- Connects the two thyristors of one electronic switch to their screw terminal, behind the circuit board of a voltage stabiliser.
- The switch carries 50 A. Each thyristor conducts every other half cycle, so its branch carries 50/√2 = 35 A rms.
- Datum: the board's rear face, on the thyristor module's midline, halfway between the two thyristors.
- Leads to connect: at x -14.45 and x 9, both at y 9 mm, each 1.4 x 0.8 mm in a 2 mm hole. The next leads, 5.45 mm away, belong to other circuits.
- Terminal: centre at x -4.5, y 35. Its eight pins, 1.5 mm thick, form a square 9 mm across and stand 1.4 mm out of the board.
- The board offers solderable copper round leads and pins, 0.1 mm thick.
- Behind the board, 1.8 mm plastic teeth stand at x 0 and ±18, to y 11.5.
- The nearest other pins there are 0.7 mm thick: a gate transformer's at x 4.5, y 36.5, and a capacitor's at x -15, y 31 and 41.
- Each stabiliser has twelve such switches: 36,000 parts a year.

Board copper can't carry this current alone: a track 5 mm wide and 0.1 mm thick would see 35/0.5 = 70 A/mm². A flat copper piece soldered over it takes the load. At 1.5 mm thick and at least 4.2 mm wide, its arms run at no more than 35/6.3 = 5.6 A/mm². They widen toward the terminal.

The ends are 3 mm wide for the last 3.8 mm, at 35/4.5 = 7.8 A/mm². That short stretch is accepted, because it leaves over 3 mm to the leads of other circuits. They stop just short of the lead holes, and solder and board copper bridge the last 0.8 mm.

The head is a 14 mm square with a 9.4 mm window round the terminal's pins, so it lies flat on the board. The window's play alone would let the ends swing 1.4 mm sideways, to about 2 mm from the leads of other circuits, so a jig must hold the fork square while it is soldered.

The smallest gap is at the head: its edge lies 4.5 - 0.35 - 2.5 = 1.65 mm from the gate transformer's nearest pin. That pin's winding should drive the thyristor whose cathode the fork joins, so that only the gate's few volts lie across the gap.

ETP copper conducts well and blanks cleanly. At 36,000 a year a die that pierces and blanks in one stroke pays. The forks are then tumbled, and tinned for soldering.

The model, in build123d:

```python
"""Tap fork. z = 0 is its rear face; the board's rear face, the brief's datum, lies at z = 1.5."""

from build123d import *

SCR_LEAD_PITCH = 5.45
CHANNEL_PITCH = 36
PAIR_X = (-CHANNEL_PITCH / 4, CHANNEL_PITCH / 4)  # the two antiparallel thyristors of a channel
FORK_X = (PAIR_X[0] - SCR_LEAD_PITCH, PAIR_X[1])  # the leads to connect: one thyristor's cathode and the other's anode
FORK_T, FORK_ARM, FORK_PRONG, FORK_HEAD, FORK_WINDOW, FORK_R = 1.5, 5, 3, 14, 9.4, 0.8
FORK_TIP, FORK_NECK, FORK_KNEE = 10.2, 14, 17
TAP_AT = (-4.5, 35)

with BuildPart() as fork:
    with BuildSketch() as blank:
        with Locations(TAP_AT):
            Rectangle(FORK_HEAD, FORK_HEAD)
        for pin in FORK_X:
            arm = [(pin, FORK_TIP, FORK_PRONG), (pin, FORK_NECK, FORK_PRONG), (pin, FORK_KNEE, FORK_ARM), (*TAP_AT, FORK_WINDOW)]
            Polygon(*[(x + side * wide / 2, y) for side in (1, -1) for x, y, wide in arm[::side]], align=None)
        fillet(blank.vertices(), FORK_R)
        with Locations(TAP_AT):  # the terminal's pins stand in this window
            RectangleRounded(FORK_WINDOW, FORK_WINDOW, FORK_R, mode=Mode.SUBTRACT)
    extrude(amount=FORK_T)

result = fork.part
```
